The carriage of a rodless cylinder slides along the barrel's flat top, and each of its ends needs a wiper against dust. Datum: the carriage's end face, with heights from the barrel's top.

- Carriage: 21 mm wide, from 1.5 to 22.5 mm high.
- A tunnel 15 mm wide opens in the end face. Under its roof, 8.5 mm high, runs a keyway 17 mm wide and 1.8 mm high.
- A 5 mm hole opens in that roof, on the centreline, 18.5 mm from the end face. It may hold the wiper, but must be closed against dust.
- A steel band, 14 mm wide and flush with the barrel's top, rises into the tunnel from just inside the end face. It must be kept from lifting early.
- Bearing tracks lie 7.5 to 10.5 mm off centre and need wiping too.
- Up to 2 m/s, −10 to +60 °C. Fitted without tools; 10,000 a year.

One moulding does three jobs: it covers the end, wipes the barrel and guides the band. Polyurethane of 55 Shore D is stiff enough to snap in and still lets a thin lip bend.

The plate is 2 mm thick and as wide as the carriage. Below it a lip leans outward at 38°, narrowing at mid-width from 1.3 to 0.8 mm measured level, or from about 1.0 to 0.6 mm square to its face; the draft leaves about 0.8 to 0.4 mm of that at the carriage's sides. As moulded, its edge lies 0.25 mm below the barrel's top at mid-width and, because of the mould's draft, 0.17 to 0.14 mm below it over the tracks, so it presses on the band and on both tracks.

A rail 1.65 mm thick slides 22 mm into the keyway. A sloped barb on it, 4.7 mm across and 0.8 mm high, snaps into the roof's hole. The rail also closes that hole from below.

Under the rail, a shoe 14 mm wide stands 0.3 mm above the barrel's top near the end face and rises by 1 mm inward. It holds the band down where it starts to climb.

The model, in FreeCAD:

```python
"""Wiper. End plate of the carriage, which the names below call the driver. x = 0 at the carriage's end face, outward positive;
z = 0 on the bore's axis, 28.5 mm below the barrel's top. Its rail snaps into the hole in the tunnel's roof; its shoe bends the steel band down;
its lip, drawn as free, presses the band home and scrapes it and the bearing tracks."""

import math
import FreeCAD as App
import Part
from FreeCAD import Vector

AXIS_HEIGHT = 35  # bore axis above the underside of the barrel's end caps
CAP_W = 64
CENTRE_Z = CAP_W / 2 - AXIS_HEIGHT  # middle of the barrel's square section, from the bore's axis
LEAD = 0.5  # chamfer on fits and mouths
BARREL_W = 63
TOP_Z = CENTRE_Z + BARREL_W / 2
OUTER_W = 14
DRIVER_L = 167
DRIVER_W = 21
DRIVER_TOP_Z = 51
LOAD_XS = (-65, -20, 20, 65)
LOAD_CORE = 5
TUNNEL_TOP_Z = 37
RAIL_W = 17
RAIL_H = 1.8
BARB_H = 0.8
WIPER_T = 2  # 55 Shore D
SCRAPER_Z, SCRAPER_ROOT, SCRAPER_EDGE, SCRAPER_ANGLE, SCRAPER_PRESS = 31.5, 1.3, 0.8, 38, 0.25  # its lip
SHOE_L, SHOE_T, SHOE_RISE, SHOE_GAP = 8, 2, 1, 0.3
PLAY = 0.15  # a side, between this moulding and the carriage
MOULD_DRAFT = 0.6


def lean(length, degrees=MOULD_DRAFT):
    """How far a drafted face leans in over that length."""
    return length * math.tan(math.radians(degrees))


def prism(points, half):
    """A straight prism of an (x, z) outline, that far to each side of y = 0."""
    corners = [Vector(x, -half, z) for x, z in points]
    return Part.Face(Part.makePolygon(corners + corners[:1])).extrude(Vector(0, 2 * half, 0))


def drafted(points, half):
    """The same, drafted from y = 0 to both ends; the outline runs from +x toward +z."""
    corners = [Vector(x, 0, z) for x, z in points]
    inset = []
    for i, corner in enumerate(corners):
        before = (corner - corners[i - 1]).normalize().cross(Vector(0, 1, 0))
        after = (corners[(i + 1) % len(corners)] - corner).normalize().cross(Vector(0, 1, 0))
        inset.append(corner + (before + after) * (lean(half) / (1 + before.dot(after))))
    middle = Part.makePolygon(corners + corners[:1])
    end = Part.makePolygon(inset + inset[:1])
    return Part.makeLoft([end.translated(Vector(0, -half, 0)), middle, end.translated(Vector(0, half, 0))], True, True)


def barb(d):
    """A round catch on z = 0, sloped toward -x, the way that it goes in."""
    catch = Part.makeCylinder(d / 2, BARB_H + LEAD, Vector(0, 0, -LEAD))
    return catch.cut(prism([(-d, -BARB_H), (0, BARB_H), (-d, BARB_H)], d))


thick, hole_x = RAIL_H - PLAY, LOAD_XS[-1] - DRIVER_L / 2
sole, edge_z = TOP_Z + SHOE_GAP, TOP_Z - SCRAPER_PRESS
edge_x, tail_x, low = lean(SCRAPER_Z - edge_z, SCRAPER_ANGLE), hole_x - LOAD_CORE / 2 - 1, TUNNEL_TOP_Z - thick
catch = barb(LOAD_CORE - 2 * PLAY)

wiper = drafted([(0, SCRAPER_Z), (edge_x, edge_z), (edge_x + SCRAPER_EDGE, edge_z), (SCRAPER_ROOT, SCRAPER_Z),
                 (WIPER_T, SCRAPER_Z + WIPER_T - SCRAPER_ROOT), (WIPER_T, DRIVER_TOP_Z), (0, DRIVER_TOP_Z)], DRIVER_W / 2)
rail = drafted([(tail_x, low + LEAD), (tail_x + 1, low), (1, low), (1, TUNNEL_TOP_Z), (tail_x + 1, TUNNEL_TOP_Z),
                (tail_x, TUNNEL_TOP_Z - PLAY)], RAIL_W / 2 - PLAY)
shoe = drafted([(-SHOE_L, sole + SHOE_RISE), (-2, sole), (-1, sole), (-1, sole + SHOE_T),
                (-SHOE_L, sole + SHOE_T + SHOE_RISE / 2)], OUTER_W / 2)
web = prism([(1 - SHOE_L, sole + SHOE_T), (-2, sole + SHOE_T / 2), (-2, SCRAPER_Z + 1), (1, SCRAPER_Z + 1), (1, low + 1),
             (1 - SHOE_L, low + 1)], thick / 2)
wiper = wiper.fuse(rail).fuse(shoe).fuse(web)
wiper = wiper.fuse(catch.translated(Vector(hole_x, 0, TUNNEL_TOP_Z)))

result = wiper
Part.show(result)
```
